To move a motorized valve by hand, a fitter presses a button and one gear drops out of mesh. This pin carries that gear and slides with it. Zero is the top of the lower gear plate.

- Lower plate: 5 mm thick, 6 mm hole. The pin must slide in it, and must stop against it after 6.5 mm of travel.
- Return spring: 9.8 mm outside, 8.4 inside, standing on the plate and 18 mm long when fitted.
- Gear: acetal, bore 5.15 mm, turning freely on the pin; its underside is at 27 mm and its top at 38.
- Button: a blind 5.15 mm bore that ends at 54 mm. It guides the pin's top in the upper plate, whose underside is at 42.

There is room for 12 mm of pin below zero when pressed. The gear's teeth push sideways with up to about 85 N; the spring gives about 5 N. The pin is greased at assembly only. 3,000 are needed each year.

Every neighbour sits on the same axis, so a stepped pin turned from bar does all the jobs. Stainless 420 resists rust under a single greasing.

From below, a 5.95 mm foot slides in the plate. It ends at 6.5 mm in a shoulder to 8 mm diameter. That shoulder lands on the plate after exactly the travel asked.

The 8 mm length runs up inside the spring and keeps it straight. At 18 mm the pin widens to 10 mm, so the spring pushes under this step. The same collar ends at 27 mm and carries the gear on its top.

Above it the pin is 4.95 mm, which leaves 0.2 mm play in the gear, and it runs to 54 mm, the end of the button's bore. Pressing the button therefore pushes the pin directly. Side load bends this thin part with only about 50 MPa. The ends are chamfered 0.5 mm.

The model, in CadQuery:

```python
"""Release spindle."""

import cadquery as cq

PLAY = 0.05
PLATE_T = 5
GAP = 42
WHEEL_Z = ((5, 16.5), (18, 26), (27, 32), (33, 38), (27, 32), (33, 37))
PIN_D = 5
PIN_FOOT = 6
RELEASE = 6.5
BUTTON_SOCKET = 12
SPRING_L = 18
SPINDLE = (-PLATE_T, (PIN_FOOT - PLAY, RELEASE), (8, SPRING_L), (10, WHEEL_Z[4][0]), (PIN_D - PLAY, GAP + BUTTON_SOCKET))


def shaft_outline(steps, foot=(0.5, 0.5), edge=0.5):
    """Radius and height along a stepped shaft with chamfered ends; foot is the lower chamfer, deep and long."""
    z, points = steps[0], []
    for d, top in steps[1:]:
        points += [(d / 2, z), (d / 2, top)]
        z = top
    (r0, z0), (r1, z1) = points[0], points[-1]
    return [(r0 - foot[0], z0), (r0, z0 + foot[1]), *points[1:-1], (r1, z1 - edge), (r1 - edge, z1)]


def shaft(steps, **ends):
    points = [(0, steps[0]), *shaft_outline(steps, **ends), (0, steps[-1][1])]
    return cq.Workplane("XZ").polyline(points).close().revolve(360, (0, 0, 0), (0, 1, 0))


result = shaft(SPINDLE)
```
